The barrel is the middle housing of a small servo motor. It holds the stator and takes its heat out. Positions z are from its front face; angles are from the brake lead.

- Front adapter: 39.97 mm register, entering 3.5 mm, with a 2 mm radial dowel at z 1.5, 222°.
- Brake plate inside: 36.8 mm across, z 4.8 to 7.3.
- Brake lead: 3.2 mm thick, leaving through the wall at about z 3.
- Iron stack: 38.07 mm across, z 18.5 to 70.5, with a 3 mm radial dowel at z 67.5, 222°.
- Rear shield: face at z 82, with a 40 mm bore 1.7 mm deep. A 2 mm lengthwise dowel stands in it at 19.2 mm radius, 222°.
- Torque 1.07 N m peak; 25 W of heat; 20 to 110 °C.
- Outside at most 46 mm.
- 2,000 a year.

Heat and grip decide this part. Aluminium 6061-T6 conducts well, but between 20 and 110 °C it outgrows the iron by 0.04 mm on this diameter. I bore the seat to 38.00 mm, so the stack starts 0.07 mm tight and is still 0.03 mm tight when hot. With a 2 mm wall the cold hoop stress is at most 0.07 / 38 × 69,000, about 127 MPa, less than half of yield. Warmed to 150 °C the barrel drops over the stack.

Ahead of the seat the bore is 37.4 mm, which gives the stack a stop and clears the brake plate by 0.3 mm. The front is bored to 40 mm for the adapter, and the rear is turned down to 39.97 mm for the shield.

Slots 2.05 mm wide take the two end dowels. The stack's hole is reamed to 2.98 mm, so its dowel stays in. A rounded notch, 15 mm wide and 6.5 mm long, lets the lead out. The part is turned from tube, with seat and rear register in one chucking. The front bore follows with the barrel on an expanding mandrel in the seat. The rotor's bearings sit in the adapter and the shield, so both ends must run true to the seat for rotor and stator to stay concentric.

The model, in build123d:

```python
"""Barrel. Its notch for the brake lead lies on +x."""

from math import cos, radians, sin
from build123d import *

EDGE = 0.3
SLIP = 0.03
BARREL_AT = 44.5
SHIELD_AT = 126.5
STACK_AT = 63
DOWEL_ANGLE, DOWEL_PLAY = 255, 0.05
DOWEL_PRESS = 0.02   # only their fit keeps the two radial dowels in, so their holes are reamed under size; the rear one is shut in
FRONT_DOWEL, STACK_DOWEL, REAR_DOWEL = (2, 3), (3, 4), (2, 12)
FRONT_DOWEL_AT = 46
STACK_DOWEL_AT = 112
BARREL_D = 42
REGISTER_D = 40
FRONT_REGISTER_L = 3.5
REGISTER_L = 1.6
STATOR_D = 38
STATOR_STOP_D = 37.4
NOTCH_ANGLE, NOTCH_W, NOTCH_L = 33, 15, 6.5


def polar(radius, angle):
    return radius * cos(radians(angle)), radius * sin(radians(angle))


def chamfered(outline, inside=False):
    """The corner points (radius, z) of a turned outline, its chamfers worked in."""
    points = [Vector(p[0] / 2, p[1]) for p in outline]
    face = Vector(1 if inside else -1, 0)
    line, corners = [points[0] + face, *points, points[-1] + face], []
    for before, at, after, given in zip(line, line[1:], line[2:], outline):
        corners += [at + (to - at).normalized() * given[2] for to in (before, after)] if len(given) > 2 else [at]
    return [(p.X, p.Y) for p in corners]


def half_section(outside, inside=None):
    """The face that is revolved about z to give a turned piece."""
    outer = chamfered(outside)
    inner = chamfered(inside, True) if inside else [(0, outer[0][1]), (0, outer[-1][1])]
    return Face(Wire.make_polygon([(r, 0, z) for r, z in outer + inner[::-1]]))


def around(radius, angles, z=0):
    return [Location((*polar(radius, a), z), (0, 0, a)) for a in angles]


def radial(angle, z):
    """A plane on the axis whose normal points outward at an angle."""
    return Plane((0, 0, z), x_dir=(0, 0, 1), z_dir=(*polar(1, angle), 0))


def from_station(station, outline):
    return [(p[0], p[1] - station, *p[2:]) for p in outline]


ADAPTER_END = BARREL_AT + FRONT_REGISTER_L
BARREL_OUTSIDE = from_station(BARREL_AT, [(BARREL_D, BARREL_AT, 0.2), (BARREL_D, SHIELD_AT), (REGISTER_D - SLIP, SHIELD_AT), (REGISTER_D - SLIP, SHIELD_AT + REGISTER_L, EDGE)])
BARREL_INSIDE = from_station(BARREL_AT, [(REGISTER_D, BARREL_AT, EDGE), (REGISTER_D, ADAPTER_END + 0.2), (STATOR_STOP_D, ADAPTER_END + 0.2), (STATOR_STOP_D, STACK_AT),
                                         (STATOR_D, STACK_AT), (STATOR_D, SHIELD_AT + REGISTER_L, EDGE)])
BARREL_DOWEL_ANGLE = DOWEL_ANGLE - NOTCH_ANGLE
DOWEL_SLOTS = [(FRONT_DOWEL[0] + DOWEL_PLAY, 0, FRONT_DOWEL_AT + FRONT_DOWEL[0] / 2 + 0.2 - BARREL_AT),   # width, from, to
               (REAR_DOWEL[0] + DOWEL_PLAY, SHIELD_AT - BARREL_AT, SHIELD_AT + REGISTER_L - BARREL_AT)]


def notch_outline():
    with BuildSketch(Plane.YZ) as outline:
        RectangleRounded(NOTCH_W, 2 * NOTCH_L, NOTCH_L - 0.5)
    return outline.sketch


with BuildPart() as p:
    revolve(half_section(BARREL_OUTSIDE, BARREL_INSIDE), Axis.Z)
    extrude(notch_outline(), BARREL_D, mode=Mode.SUBTRACT)
    for width, low, high in DOWEL_SLOTS:
        with Locations(*around(0, [BARREL_DOWEL_ANGLE], low)):
            Box(BARREL_D, width, high - low, align=(Align.MIN, Align.CENTER, Align.MIN), mode=Mode.SUBTRACT)
    with BuildSketch(radial(BARREL_DOWEL_ANGLE, STACK_DOWEL_AT - BARREL_AT)):
        Circle((STACK_DOWEL[0] - DOWEL_PRESS) / 2)
    extrude(amount=BARREL_D, mode=Mode.SUBTRACT)

result = p.part
```
